Each finger of a small parallel gripper is guided by links above and below it. This is the inner, undriven link, two to a finger. Datum: its fixed pivot.

- Fixed pivot: a 5.95 mm steel pillar, 10 mm from the gripper's middle line. The opposite finger's pillar mirrors it.
- Finger pivot: 40 mm away, an M3 screw that clamps the link against a sleeve 4.94 mm across.
- Room along the pillar: 1.7 mm, between a spacer and a block.
- Swing: from 10 degrees to the middle line, shut, to 45 degrees, open.
- Opening must end at 45 degrees, with no extra piece added for it. The opposite finger's link swings in the same plane.
- The motor stalls there with 2.2 N m for each finger, which one link may have to take alone.
- Indoors, light grease.
- 200 a year, all alike.

With 1.7 mm of room the link has to be sheet. I laser-cut it from 1.2 mm DC01 and blacken it, since a thick coat would take up some of the clearance.

The stop costs no extra piece. Behind the pivot the link runs on as a pointed tail with 45 degree slopes, its sharp point 14.1 mm from the pivot before rounding. When the link stands at 45 degrees, one slope lies exactly on the gripper's middle line, flat against the opposite link's. A blunt tail would touch at a corner and wear, and the stop would drift.

The strip is 8 mm wide and grows to a 10.5 mm eye round the 6.2 mm pivot hole, where bending is worst. There the section modulus is 17.5 mm³, so 2.2 N m on a single link gives about 125 MPa. Where the plain strip begins, 5 mm from the pivot, it is about 150. This steel may yield from 140, so a link that takes it all could bend slightly; shared between the upper and lower links, the stress is half. As the links may not share it, the sheet must change from DC01 to HC260LA, also 1.2 mm, which holds to at least 240. The finger end has a 3.2 mm hole for the clamping screw. The outline is symmetrical, so one part fits all four places.

The part in build123d (millimetres):

```python
"""Inner link. With the gripper open, one slope of the pointed tail lies on the middle line, against the other side's."""

from math import radians, sin, tan
from build123d import *

SHEET = 1.2  # all black sheet
M3_CLOSE = 3.2
SPACER_BORE = 6.2
ROCKER_AT = (66, 10)
LINK_L = 40
INNER_EYE_D = 10.5
INNER_W = 8
LINK_OPEN = 45  # the inner links' tails meet here, before a wire cutter that the fingers work reaches dead centre


def link_sketch(eye, end, holes):
    """A strip as wide as its small end, with a larger eye at the origin."""
    with BuildSketch() as link:
        with Locations((LINK_L / 2, 0)):
            SlotCenterToCenter(LINK_L, end)
        Circle(eye / 2)
        fillet(link.vertices().filter_by(lambda v: 0 < v.X < eye and abs(v.Y) > 1), eye / 2)
        for x, d in holes:
            with Locations((x, 0)):
                Circle(d / 2, mode=Mode.SUBTRACT)
    return link.sketch


tip = ROCKER_AT[1] / sin(radians(LINK_OPEN))
root = tip - INNER_W / 2 / tan(radians(LINK_OPEN))
with BuildPart() as link:
    with BuildSketch() as outline:
        add(link_sketch(INNER_EYE_D, INNER_W, [(LINK_L, M3_CLOSE)]))
        Polygon((0, INNER_W / 2), (-root, INNER_W / 2), (-tip, 0), (-root, -INNER_W / 2), (0, -INNER_W / 2), align=None)
        fillet(outline.vertices().sort_by(Axis.X)[0], 1)
        Circle(SPACER_BORE / 2, mode=Mode.SUBTRACT)
    extrude(amount=SHEET)

result = link.part
```
